- Part of a 24 V holding brake: it houses the coil and springs, and carries the coil's flux to a 66 mm steel armature 0.2 mm from its front face.
- Datum: the housing's floor, on the shaft's axis; angles from +x.
- Housing: 66 mm bore. M3 screws come through the 3 mm floor at radius 28.5, at 90°, 210° and 330°, and reach 5 mm in. A 3 mm dowel, pressed 4 mm into the body, enters a 3.1 mm hole in the floor at radius 29.5, at 15°.
- Shaft: 16.9 mm, passing through.
- Springs: six, 5 mm outside, 35 N each, 10.2 mm long with the brake closed; they push the armature away.
- Front: three M3 screws at radius 29.5, at 30°, 150° and 270°, reach 6.4 mm in and hold the brake's fixed plate.
- Coil: 1,080 turns of 0.265 mm wire, potted. Its socket, 6.85 × 4.4 mm, leaves at 90°.
- Height: up to 15 mm; the fixed plate then ends 2.7 mm below the live pins of the motor's connection ring. Up to 105 °C.
- 10,000 a year.

The body is the magnet's iron, so it is low-carbon S235, turned from bar, with groove, slot and holes milled. Zinc plating stops rust.

It is 15 mm high and 65.96 mm across, a sliding fit in the housing. The coil groove runs from 32 to 52 mm in diameter and is 11 mm deep: 110 mm² for 60 mm² of copper, plus insulation and resin. The 4 mm floor leaves 2π × 16 × 4 = 400 mm² of iron where the flux turns at the inner pole. The 19 mm bore clears the shaft by 1 mm.

The outer pole is 7 mm wide and holds everything else. Six spring pockets, 5.3 mm across and 10 mm deep, sit at 60° steps from 0°, between the plate's screws. With the 0.2 mm gap they give the springs their 10.2 mm.

The socket's slot is 7 mm wide and 4.7 mm deep. The rear screw hole at 90° ends about 2 mm below it.

The model, in CadQuery:

```python
"""Brake body."""

import math
import cadquery as cq

BRAKE_D = 66
BRAKE_PLAY = 0.02
BRAKE_BORE = 19
BRAKE_H = 15
GROOVE_IN, GROOVE_OUT, GROOVE_DEPTH = 32, 52, 11
BRAKE_CIRCLE, SPACER_ANGLE, BRAKE_CHAMFER, LEAD_SLOT = 29.5, 30, 0.5, (7, 4.7)
BRAKE_SCREW_AT, BRAKE_SCREW_ANGLE = 28.5, 90
DOWEL_IN = 4
DOWEL_ANGLE = 15
DOWEL_SEAT = 2.99
SPRINGS = 6
SPRING_POCKET = (5.3, 10)
TAP_DRILL = {2: 1.6, 3: 2.5, 5: 4.2, 6: 5}
RUN_OUT = {2: 1.2, 3: 1.5, 5: 3, 6: 3}  # how far the drill goes past a blind thread
PLATE_SCREW_DEPTH = 7.5
BRAKE_SCREW_DEPTH = 6


def tan(degrees):
    return math.tan(math.radians(degrees))


def polar(r, degrees):
    return r * math.cos(math.radians(degrees)), r * math.sin(math.radians(degrees))


SPACERS = [polar(BRAKE_CIRCLE, SPACER_ANGLE + 120 * k) for k in range(3)]
BRAKE_SCREWS = [polar(BRAKE_SCREW_AT, BRAKE_SCREW_ANGLE + 120 * k) for k in range(3)]
DOWEL = polar(BRAKE_CIRCLE, DOWEL_ANGLE)
SPRING_SPOTS = [polar(BRAKE_CIRCLE, 360 / SPRINGS * k) for k in range(SPRINGS)]


def half_section(*points):
    """A profile of (radius, height) points, to revolve about z."""
    return cq.Workplane("XZ").polyline(points).close()


def drilled(d, depth):
    """A drilled hole that runs down from the origin, with its 118 degree point."""
    return half_section(
        (0, 0), (d / 2, 0), (d / 2, -depth), (0, -depth - d / 2 / tan(59))
    ).revolve(360, (0, 0, 0), (0, 1, 0))


def tapped(size, depth):
    """A blind thread that runs down from the origin."""
    thread = cq.Workplane("XY").circle(size / 2).extrude(-depth)
    return drilled(TAP_DRILL[size], depth + RUN_OUT[size]).union(thread)


def from_above(hole, spots):
    return [hole.val().moved(cq.Location((x, y, BRAKE_H))) for x, y in spots]


def from_below(hole, spots):
    flipped = hole.rotate((0, 0, 0), (1, 0, 0), 180)
    return [flipped.val().moved(cq.Location((x, y, 0))) for x, y in spots]


body = (
    cq.Workplane("XY")
    .circle(BRAKE_D / 2 - BRAKE_PLAY)
    .extrude(BRAKE_H)
    .edges("%CIRCLE")
    .chamfer(BRAKE_CHAMFER)
    .faces(">Z")
    .workplane()
    .hole(BRAKE_BORE)
)

groove = (
    cq.Workplane("XY", origin=(0, 0, BRAKE_H))
    .circle(GROOVE_OUT / 2)
    .circle(GROOVE_IN / 2)
    .extrude(-GROOVE_DEPTH)
)
lead_slot = cq.Workplane(
    "XY", origin=(0, (GROOVE_IN + GROOVE_OUT) / 4, BRAKE_H - LEAD_SLOT[1])
).box(LEAD_SLOT[0], BRAKE_D / 2, LEAD_SLOT[1], centered=(True, False, False))
spring_pockets = (
    cq.Workplane("XY", origin=(0, 0, BRAKE_H))
    .pushPoints(SPRING_SPOTS)
    .circle(SPRING_POCKET[0] / 2)
    .extrude(-SPRING_POCKET[1])
)
body = body.cut(groove).cut(lead_slot).cut(spring_pockets)

holes = (
    from_above(tapped(3, PLATE_SCREW_DEPTH), SPACERS)
    + from_below(tapped(3, BRAKE_SCREW_DEPTH), BRAKE_SCREWS)
    + from_below(drilled(DOWEL_SEAT, DOWEL_IN + 1), [DOWEL])
)
for hole in holes:
    body = body.cut(cq.Workplane(obj=hole))

result = body
```
